Cross axles in a building-block truck would slide out of their round holes. This small collar is pushed onto an axle to stop it, or fills one pitch between two blocks.

- Axle: cross-shaped, 4.7 mm across, arms 1.86 mm wide, passing right through.
- Space along the axle: 8 mm between neighbouring blocks. Rows beside it are also 8 mm apart.
- It must not enter the 6.1 mm counterbore of a pin hole.
- One end should also sit down among four studs, 4.8 mm across and 1.7 mm high, on an 8 mm square.
- Holding force about 10 N along the axle; a child of eight must be able to move it and pull it off.
- 550,000 a year, in two colours.

The collar is 7.8 mm long and 7.4 mm across, so it fills a pitch without jamming and is too wide for a counterbore.

Grip comes from the hole alone. Three of the cross hole's measures are free on the axle, but one slot narrows to 4.65 mm at mid-length. The axle's tips are 0.05 mm wider, and the ABS ring gives by that much. I expect about 10 N, to be confirmed on first mouldings.

Between the end flanges the body is 0.4 mm lower all round, which gives fingernails an edge to pull on. Four scallops, 1.9 mm deep, are cut into one flange so that it drops over the 1.7 mm studs. At their deepest they still leave about 1.5 mm to the cross hole's inner corners. The wall is thinnest beside the ends of the slots, at about 0.75 mm.

The recess between the flanges would lock in a mould that opened along the axle, so the bush lies in the parting, with its gate on a flange.

CAD program (CadQuery, mm):

```python
"""Bush. Along X; the flange toward +X has four scallops that fit between studs."""

import math
import cadquery as cq

PITCH = 8
WIDE = 7.4
HIGH = 7.8
CROSS_GRIP, CROSS, CROSS_ARM = 4.65, 4.78, 1.9  # cross hole at its waist: one slot grips the axle's tips and the ring gives, so it slides at about 10 N
DRAFT = 0.6
SLOPE = math.tan(math.radians(DRAFT))


def cross_section(across, arm, narrow=0, z=0):
    """Two arms with round tips; the one along Y may be narrow less across."""
    a = arm / 2
    rx, ry = across / 2, (across - narrow) / 2
    x, y = math.sqrt(rx**2 - a**2), math.sqrt(ry**2 - a**2)
    return (
        cq.Workplane("XY", origin=(0, 0, z))
        .moveTo(a, a)
        .lineTo(x, a)
        .threePointArc((rx, 0), (x, -a))
        .lineTo(a, -a)
        .lineTo(a, -y)
        .threePointArc((0, -ry), (-a, -y))
        .lineTo(-a, -a)
        .lineTo(-x, -a)
        .threePointArc((-rx, 0), (-x, a))
        .lineTo(-a, a)
        .lineTo(-a, y)
        .threePointArc((0, ry), (a, y))
        .close()
        .val()
    )


def cross_socket(depth=PITCH):
    """A cross hole that widens from z = 0 to its mouth."""
    grow = 2 * depth * SLOPE
    sections = [
        cross_section(CROSS + more, CROSS_ARM + more, CROSS - CROSS_GRIP, z)
        for z, more in ((0, 0), (depth, grow))
    ]
    return cq.Workplane(obj=cq.Solid.makeLoft(sections, True))


def cross_bore(high=PITCH):
    socket = cross_socket(high / 2)
    return socket.union(socket.mirror("XY"))


r, end = WIDE / 2, HIGH / 2
bush = (
    cq.Workplane("XY")
    .polyline([(-end, 0), (-end, r), (1.3 - end, r), (1.7 - end, r - 0.4), (end - 1.7, r - 0.4), (end - 1.3, r), (end, r), (end, 0)])
    .close()
    .revolve(360, (0, 0, 0), (1, 0, 0))
)
scallops = (
    cq.Workplane("YZ", origin=(end, 0, 0))
    .rarray(PITCH - 0.8, PITCH - 0.8, 2, 2)
    .circle(2.2)
    .extrude(-1.9)
)
bush = bush.cut(scallops).cut(cross_bore().rotate((0, 0, 0), (0, 1, 0), 90))

result = bush
```
